On top of a truck's mast, a navigation lidar stands on a head plate. This piece joins the head plate to the mast's cap and keeps the two apart.

- x is along the truck, front negative; y is from the mast's middle. The cap reaches from x -84 to 12 and 68 mm to either side.
- Four M6 screws pass down through head plate and piece into the cap, at x -42 and -24, y ±14.
- The lidar's cable comes up at x -64, y 0, with a plug 15 mm across.
- A fingertip must get between head plate and cap at x -79 to -49, from 50 mm off the middle outward, to lift the lidar's seat: at least 10 mm of height.
- Head and lidar weigh about 2 kg, centred near x -95, and must not rock.
- 300 a year.

What is wanted is a spacer that is stiff towards the front, where the weight hangs, and absent at the sides, where the finger goes. A solid block of plate does both. I laser-cut it from 12 mm S235, which gives the fingertip 12 mm.

It is 65 mm long and 48 wide. At the sides it stops 24 mm from the middle, well inside the 50 mm that must stay free. To the front it runs to x -79, 37 mm ahead of the first screws. The overhanging head therefore presses on steel close to the cap's front edge, and doesn't rock about the screws.

The cable passes through an 18 mm hole, so the 15 mm plug goes through without being taken off. The screws have 6.6 mm clearance holes: the threads are in the cap, and one set of screws clamps all three plates. Corners are rounded by 4 mm.

The model, in CadQuery:

```python
"""Mast neck."""

import cadquery as cq

SIDES = (-1, 1)
CLEAR = {3: 3.4, 4: 4.5, 5: 5.5, 6: 6.6, 8: 9, 10: 11}  # clearance holes
NECK_T = 12
NECK_SCREWS = [(x, 14 * s) for x in (-42, -24) for s in SIDES]
LIDAR_CABLE_X = -64
LIDAR_WAY = 18


def window(x0, x1, y0, y1, r, height):
    return (
        cq.Workplane("XY")
        .center((x0 + x1) / 2, (y0 + y1) / 2)
        .rect(x1 - x0, y1 - y0)
        .extrude(height)
        .edges("|Z")
        .fillet(r)
    )


def holes(d, *points):
    return cq.Workplane("XY").pushPoints(points).circle(d / 2).extrude(NECK_T)


neck = (
    window(-79, -14, -24, 24, 4, NECK_T)
    .cut(holes(LIDAR_WAY, (LIDAR_CABLE_X, 0)))
    .cut(holes(CLEAR[6], *NECK_SCREWS))
)

result = neck
```
